- Joins two parallel steel rails in the welded floor frame of a palletizing robot and supports the deck plate above them.
- The rails are 130 mm high and stand on the floor. Their facing sides are 150 mm apart, and the part closes that gap.
- The deck lies on the rails' upper faces, 130 mm above the floor.
- A 4 mm sensor lead crosses the part horizontally, square to its length, 75 mm from either rail and 65 mm above the floor. Its rubber grommets need 12 mm holes in walls of 3 mm.
- Worst load: 800 N upward at one rail, from a floor anchor, while the other rail is held.
- Dry indoor hall.
- 240 a year.

The part fills a gap of 150 mm, which sets its length. At the rails' full height of 130 it also meets the deck. The grommets set the wall, so the width is free.

I saw it from 50 × 130 box tube with a 3 mm wall, in S235, which welds easily. Square cuts at both ends are all the shaping it needs. The section is far stronger than the load asks: 800 × 150 / 32,500 = 3.7 MPa. The 3 mm wall is what the grommets clip into.

One 12 mm drilling passes through both side walls at mid-length and mid-height. There it lies on the neutral axis in bending, so it costs almost no strength. The tube's 4 mm outer corners stay as they come.

CAD program (CadQuery, mm):

```python
"""Wing rib. z runs along it from one rail to the other; its height lies along y, and y = 0 is 65 mm above the floor."""

import cadquery as cq

BASE_H = 140
WING_L = 250
DECK_T = 10
RAIL_W, RAIL_H, RAIL_WALL, RAIL_R = 50, BASE_H - DECK_T, 3, 4
CABLE_WAY_D = 12
SENSOR_Z = RAIL_H / 2


def make_base_tube(length):
    """A length of base tube along z, RAIL_W along x."""
    bore = (
        cq.Workplane("XY")
        .rect(RAIL_W - 2 * RAIL_WALL, RAIL_H - 2 * RAIL_WALL)
        .extrude(length)
        .edges("|Z")
        .fillet(RAIL_R - RAIL_WALL)
    )
    return (
        cq.Workplane("XY")
        .rect(RAIL_W, RAIL_H)
        .extrude(length)
        .edges("|Z")
        .fillet(RAIL_R)
        .cut(bore)
    )


def pierced_tube(length, spots):
    """With holes across it for the sensors' leads, so far from its middle."""
    holes = (
        cq.Workplane("YZ")
        .pushPoints([(SENSOR_Z - RAIL_H / 2, length / 2 + x) for x in spots])
        .circle(CABLE_WAY_D / 2)
        .extrude(RAIL_W, both=True)
    )
    return make_base_tube(length).cut(holes)


result = pierced_tube(WING_L - 2 * RAIL_W, [0])
```
